Inside a servo motor, loose leads must never touch the spinning armature of the holding brake. A guard is wanted that surrounds the brake and carries the leads on its outside. Take z 0 at its seat in the housing, rearward positive. Three M4 screws hold it there at radius 56, at 45°, 225° and 315°, and a spigot of 121 mm bore closes round it from the rear. The brake, 92 mm across, reaches forward to z -40 and is slid in from the rear with the rotor. The winding head, with the splice that lies on it, begins at about z -45. Two sockets, 5.6 x 9 and 5.6 x 7 mm, must snap into a 2 mm panel at radius 54.3, 6 mm to either side of the 105° line. The brake's leads share a connector with 600 V phases, and the air reaches about 110 °C. Yearly need: 10,000.

The guard has to insulate, stand the heat and resist flame, so it is moulded in PBT-GF30 V0. One shot gives the tube, the flange and all openings.

The tube is 44 mm long. It covers the armature and most of the brake's body, and stops about 1 mm before the splice on the winding head. Its bore is 96 mm at the front, so the brake slides through with 2 mm all round. It widens by 0.75° toward the flange, which frees the core and also guides the rotor in. The front rim is rounded, because leads pass close to it.

The flange is 120 mm across and fits inside the 121 mm spigot. Tube and flange are both 2 mm thick: the sockets' catches need that panel, and one thickness cools evenly.

The socket openings are 0.1 mm larger than the sockets. They lie outside the tube, so a lead can run straight along it into its socket.

CAD program (CadQuery, mm):

```python
"""Lead guard. The rotor goes in through its tube; every lead lies outside."""

import math
import cadquery as cq

CLEARANCE = {2.5: 2.9, 3: 3.4, 4: 4.5, 5: 5.5, 8: 9}
GUARD_AT, GUARD_ANGLES = 56, (45, 225, 315)  # radius and angles of its three screws in the housing
GUARD_LENGTH = 44
GUARD_BORE = 96
GUARD_WALL = 2
GUARD_D = 120
GUARD_DRAFT = 0.75
GUARD_TIP_R = 0.8
SOCKET_ANGLE, SOCKET_AT, SOCKET_ASIDE = 105, 54.3, 6
SOCKET_H = 5.6
BRAKE_SOCKET_W = 9
SENSOR_SOCKET_W = 7
SOCKET_PLAY = 0.1


def polar(radius, degrees):
    return radius * math.cos(math.radians(degrees)), radius * math.sin(math.radians(degrees))


def rise(length, degrees):
    return length * math.tan(math.radians(degrees))


GUARD_HOLES = [polar(GUARD_AT, angle) for angle in GUARD_ANGLES]
SOCKETS = {"Brake": (SOCKET_ASIDE, BRAKE_SOCKET_W), "Sensor": (-SOCKET_ASIDE, SENSOR_SOCKET_W)}


def guard_radius(z):
    """Of the tube's bore, which widens toward the flange at z = 0."""
    return GUARD_BORE / 2 + rise(GUARD_LENGTH + z, GUARD_DRAFT)


tip, root, rim = guard_radius(-GUARD_LENGTH), guard_radius(0), GUARD_D / 2
section = [(tip, -GUARD_LENGTH), (tip + GUARD_WALL, -GUARD_LENGTH), (root + GUARD_WALL, 0), (rim, 0), (rim, GUARD_WALL), (guard_radius(GUARD_WALL), GUARD_WALL)]
guard = cq.Workplane("XZ").polyline(section).close().revolve(360, (0, 0, 0), (0, 1, 0))
guard = guard.edges("%CIRCLE").edges(cq.selectors.RadiusNthSelector(-2)).fillet(0.6)  # tube to flange
guard = guard.faces(">Z").edges(cq.selectors.RadiusNthSelector(0)).fillet(1.5)  # mouth of the bore
guard = guard.faces("<Z").edges().fillet(GUARD_TIP_R)

guard = guard.cut(cq.Workplane("XY").pushPoints(GUARD_HOLES).circle(CLEARANCE[4] / 2).extrude(GUARD_WALL))
for aside, width in SOCKETS.values():
    socket = (
        cq.Workplane("XY")
        .center(SOCKET_AT, aside)
        .rect(SOCKET_H + SOCKET_PLAY, width + SOCKET_PLAY)
        .extrude(GUARD_WALL)
        .rotate((0, 0, 0), (0, 0, 1), SOCKET_ANGLE)
    )
    guard = guard.cut(socket)

result = guard
```
